Inside a mains flask heater, 8,000 a year, this part carries flask, nest and insulation, 15 N with its own weight, and must catch 250 mL of spilled liquid and lead it away from the live parts below. From the soles of three brackets as zero height, it meets their M3 threads at radius 86, at 60, 180 and 300° from the front, inside a housing of radius 95; insulation of Ø116 stands in it from 23.4 mm below zero. At radius 80 it also holds an earth stud (M4, 74°), a lead grommet for an 8 mm hole (90°), a capillary grommet for a 5 mm hole (108°) and, underneath, a thermal switch with two M4 threads 28 mm apart (135°), while a drain sleeve for a 9 mm hole leaves on the axis.

A leakproof, earthed tray at this volume is a drawn pressing. I use 0.8 mm galvanised DX51D: the zinc resists spills and, unlike paint, conducts at the earth stud and screws.

- **Cup:** 126.4 mm inside and 23 mm deep, so it holds π × 63.2² × 23 = 289 mL, and about 15 mL more in its falling floor. The insulation that stands in it is fibre blanket of 128 kg/m³, only about 5% solid, so it takes up some 12 mL and leaves about 290 mL for the 250 mL spill.
- **Floor:** drops 3 mm from the wall to a flat sump, where the 9 mm drain hole is the only hole below the rim.
- **Flange:** Ø184, 3 mm clear of the housing. All other holes are up here, above the filled cup.
- **Holes:** Ø4 for the M3 screws, so that the plate can shift to meet three brackets; Ø4.5 for M4.

The corner radii, 3.2 mm at the flange and 5 mm at the floor, let the sheet flow in drawing.

The part in CadQuery (millimetres):

```python
"""Support plate, at its height in the heater: z = 0 is the table, the brackets' soles are at z = 92.8, and the front is -Y."""

import math

import cadquery as cq

SHEET = 0.8
SCREW_BEARINGS = (60, 180, 300)
M4_CLEAR = 4.5
FLOAT_HOLE = 4
CUTOUT_BEARING = 135
CUTOUT_PITCH = 28
PLATE_R, PLATE_Z, CUP_R, CUP_Z, SUMP_R, SUMP_Z = 92, 92, 64, 69, 12, 66
PLATE_LINE = [(PLATE_R, PLATE_Z), (CUP_R, PLATE_Z), (CUP_R, CUP_Z), (SUMP_R, SUMP_Z), (0, SUMP_Z)]
PLATE_RADII = [3.2, 5, 20]
FLANGE_R, BOND_BEARING, LEAD_BEARING, CAPILLARY_BEARING = 80, 74, 90, 108
LEAD_GROMMET, CAPILLARY_GROMMET = (4.5, 8), (1, 5)  # bore, hole
DRAIN_D = 9
BRACKET_HOLE_R = 86


def drawn(line, radii):
    """A round pressing from the line of its outer face."""
    points = [cq.Vector(*p) for p in line]
    runs = [(b - a).normalized() for a, b in zip(points, points[1:])]
    normals = [cq.Vector(d.y, -d.x) for d in runs]  # through the sheet, to its inner face

    outer, inner = [], []  # start, middle and end of each bend
    for i, r in enumerate(radii):
        turn = math.copysign(r, runs[i].cross(runs[i + 1]).z)
        setback = r * math.tan(runs[i].getAngle(runs[i + 1]) / 2)
        centre = points[i + 1] - runs[i] * setback - normals[i] * turn
        spokes = [normals[i], (normals[i] + normals[i + 1]).normalized(), normals[i + 1]]
        outer.append([(centre + n * turn).toTuple()[:2] for n in spokes])
        inner.append([(centre + n * (turn + SHEET)).toTuple()[:2] for n in spokes])

    profile = cq.Workplane("XZ").moveTo(*line[0])
    for start, middle, end in outer:
        profile = profile.lineTo(*start).threePointArc(middle, end)
    profile = profile.lineTo(*line[-1]).lineTo(line[-1][0], line[-1][1] + SHEET)
    for start, middle, end in reversed(inner):
        profile = profile.lineTo(*end).threePointArc(middle, start)
    profile = profile.lineTo(line[0][0], line[0][1] + SHEET).close()
    return profile.revolve(360, (0, 0), (0, 1))


def at(bearing, radius, x=0):
    """The point at a bearing and radius, moved x along the tangent."""
    b = math.radians(bearing)
    return (x * math.cos(b) + radius * math.sin(b), x * math.sin(b) - radius * math.cos(b))


PLATE_SCREWS = [at(b, BRACKET_HOLE_R) for b in SCREW_BEARINGS]
BOND, LEAD_EYE, CAPILLARY_EYE = (at(b, FLANGE_R) for b in (BOND_BEARING, LEAD_BEARING, CAPILLARY_BEARING))
CUTOUT_SCREWS = [at(CUTOUT_BEARING, FLANGE_R, i * CUTOUT_PITCH / 2) for i in (-1, 1)]
PLATE_HOLES = [([(0, 0)], DRAIN_D), ([LEAD_EYE], LEAD_GROMMET[1]), ([CAPILLARY_EYE], CAPILLARY_GROMMET[1]),
               ([BOND, *CUTOUT_SCREWS], M4_CLEAR), (PLATE_SCREWS, FLOAT_HOLE)]

# Carries the insulation, and shuts the wet side off from the mains parts below
plate = drawn(PLATE_LINE, PLATE_RADII)
top = cq.Workplane("XY", origin=(0, 0, PLATE_Z + SHEET))
for places, d in PLATE_HOLES:
    plate = plate.copyWorkplane(top).pushPoints(places).hole(d)

result = plate
```
